Tall grass has to be leaned forward before the mower drives over it. A rail above the flail head does this and frames a mesh screen. It stands between two upright brackets whose inner faces are 693 mm apart. Their ears run about 50 mm up along the rail's feet and lean 22 degrees forward. The rail should reach at least 200 mm above its feet, measured along that lean. A bent sapling may press on the middle of its top with 500 N, from the front. It must have no ends or corners that catch stems. 80 pieces a year.

One tube bent to a U has no joints, ends or corners at the top. I take round S235 tube, 25 x 2 mm, with two bends of 50 mm radius, twice the diameter, which a plain tube bender makes.

Outside it measures 693 mm, so both feet lie flat against the brackets and are welded along the ears. The top's centre line is 214 mm above the feet. The U itself is flat; the lean comes from the ears.

500 N on the middle of the top, taken as a free beam of 668 mm, gives 84 N m, or 108 MPa. Each upright carries half the load on 214 mm, 70 MPa. Both are well under the steel's 235.

CAD program (CadQuery, mm):

```python
"""Push rail."""

import cadquery as cq

FORK_PLAY = 1
HEAD_HALF = 340
HEAD_SIDE_T = 6
HEAD_OUT = HEAD_HALF + HEAD_SIDE_T
HEAD_FORK = HEAD_OUT + FORK_PLAY / 2  # from the middle to the inner face of each bracket
RAIL_D = 25
RAIL_WALL = 2
RAIL_BEND = 50
RAIL_HEIGHT = 214

x = HEAD_FORK - RAIL_D / 2

path = (
    cq.Workplane("XZ")
    .moveTo(-x, 0)
    .lineTo(-x, RAIL_HEIGHT - RAIL_BEND)
    .tangentArcPoint((-x + RAIL_BEND, RAIL_HEIGHT), relative=False)
    .lineTo(x - RAIL_BEND, RAIL_HEIGHT)
    .tangentArcPoint((x, RAIL_HEIGHT - RAIL_BEND), relative=False)
    .lineTo(x, 0)
    .wire()
)

tube = (
    cq.Workplane("XY", origin=(-x, 0, 0))
    .circle(RAIL_D / 2)
    .circle(RAIL_D / 2 - RAIL_WALL)
    .sweep(path)
)

result = tube
```
